- Supports the far wall of a sheet metal hood from a guide plate, past a moving rail.
- Datum: the guide plate's face (x 0) and the rail's centre line (y 0).
- Guide plate: two M4 screws come through it at y -16.5 and 7, on a level 7 mm below its top. A stop lands on that top, so nothing may rise above it.
- Rail: runs vertically through this level, from x 7 to 15.5 and y -12 to 12.
- Energy chain: hangs from y 22 onward, near the plate.
- Hood wall: inner face at x 45, with screw holes for M4 at y 1.5 and 31.5 on the same level. The hood's top is 270 mm above that level.
- Load: part of a 1 kg hood, and a hand that leans on it with 50 N.

The straight way from plate to hood is blocked by the rail, so the lug goes round it through the gap beside the chain. One milled piece of aluminium 6061-T6 does this without joints, since its whole shape is a single outline, 12 mm high.

The foot lies flat on the guide plate. It is 6 mm thick and stays 1 mm clear of the rail's face. The neck is also 6 mm thick, passing 1.5 mm from the rail's side and 2.5 mm from the chain. The head, 8 mm thick and 42 mm long, spreads the two hood screws 30 mm apart so that the wall cannot twist.

A hand's 50 N at the hood bends the neck over 39 mm: 1950 N mm on a section modulus of 72 mm³ gives 27 MPa. At the hood's top, 270 mm higher, the same hand also twists the neck: 13500 N mm on a torsion modulus of 106 mm³ gives 127 MPa in shear, if the hood's other wall takes no share. Together that is 222 MPa against a yield of 276 MPa, so the neck holds, but only with a margin of 1.24. The inner corners have 3.2 mm radii for the cutter; the one between foot and neck leaves 0.6 mm to the rail's chamfered corner. At 12 mm high, the lug ends 1 mm below the plate's top.

The part in CadQuery (millimetres):

```python
"""Hood lug.

The places below count from the whole unit's datum: there the guide plate's face is at x 35.5 and the rail's centre line at y -64.
The finished lug has its own lower corner as origin, on the plate's face, 22 mm to the -y side of the rail's centre line
and 13 mm below the plate's top.
"""

import cadquery as cq


class Block:
    """The room that a piece or a feature takes, from the unit's datum."""

    def __init__(self, x0, x1, y0, y1, z0, z1):
        self.x0, self.x1 = x0, x1
        self.y0, self.y1 = y0, y1
        self.z0, self.z1 = z0, z1

    @property
    def corner(self):
        return cq.Vector(self.x0, self.y0, self.z0)


MAST = Block(18.5, 35.5, -86, -44.5, 137, 232)  # guide plate
RAIL = Block(42.5, 51, -76, -52, 102, 452)
HOOD_SHEET = 1.5
HOOD = Block(MAST.x0 - HOOD_SHEET, 82, -122, -14, 215, 495)
HOOD_WALL = Block(HOOD.x1 - HOOD_SHEET, HOOD.x1, -90, HOOD.y1, HOOD.z0, HOOD.z1)  # the U is too deep for the brake, so this wall is welded on
LUG = Block(MAST.x1, HOOD_WALL.x0, MAST.y0, -26.5, 219, 231)  # the hood stands on the guide plate alone and follows every setting
LUG_FOOT = Block(LUG.x0, RAIL.x0 - 1, LUG.y0, MAST.y1, LUG.z0, LUG.z1)
LUG_NECK = Block(LUG.x0, LUG.x1, RAIL.y1 + 1.5, MAST.y1, LUG.z0, LUG.z1)  # between the rail and the chain
LUG_HEAD = Block(LUG.x1 - 8, LUG.x1, -68.5, LUG.y1, LUG.z0, LUG.z1)
LUG_Z = (LUG.z0 + LUG.z1) / 2
THREAD = 4  # M4, modelled at its nominal diameter
HOOD_RIGHT_FIX = [(y, LUG_Z) for y in (LUG_HEAD.y0 + 6, LUG_HEAD.y1 - 6)]
LUG_FIX = [(y, LUG_Z) for y in (-80.5, -57)]


def threads(room, spots):
    """Threaded holes along x, through the whole thickness of a room."""
    return (
        cq.Workplane("YZ", origin=(room.x0, 0, 0))
        .pushPoints(spots)
        .circle(THREAD / 2)
        .extrude(room.x1 - room.x0)
    )


foot, neck, head = LUG_FOOT, LUG_NECK, LUG_HEAD
lug = (
    cq.Workplane("XY", origin=(0, 0, LUG.z0))
    .polyline([
        (foot.x0, foot.y0), (foot.x1, foot.y0), (foot.x1, neck.y0), (head.x0, neck.y0), (head.x0, head.y0),
        (head.x1, head.y0), (head.x1, head.y1), (head.x0, head.y1), (head.x0, neck.y1), (foot.x0, neck.y1),
    ])
    .close()
    .extrude(LUG.z1 - LUG.z0)
)

# inner corners where the neck meets the foot and the head
lug = (
    lug.edges("|Z")
    .edges(cq.selectors.BoxSelector((foot.x1 - 1, neck.y0 - 1, LUG.z0), (head.x0 + 1, neck.y1 + 1, LUG.z1)))
    .fillet(3.2)
)

lug = lug.cut(threads(foot, LUG_FIX)).cut(threads(head, HOOD_RIGHT_FIX))

result = lug.translate(-LUG.corner)
```
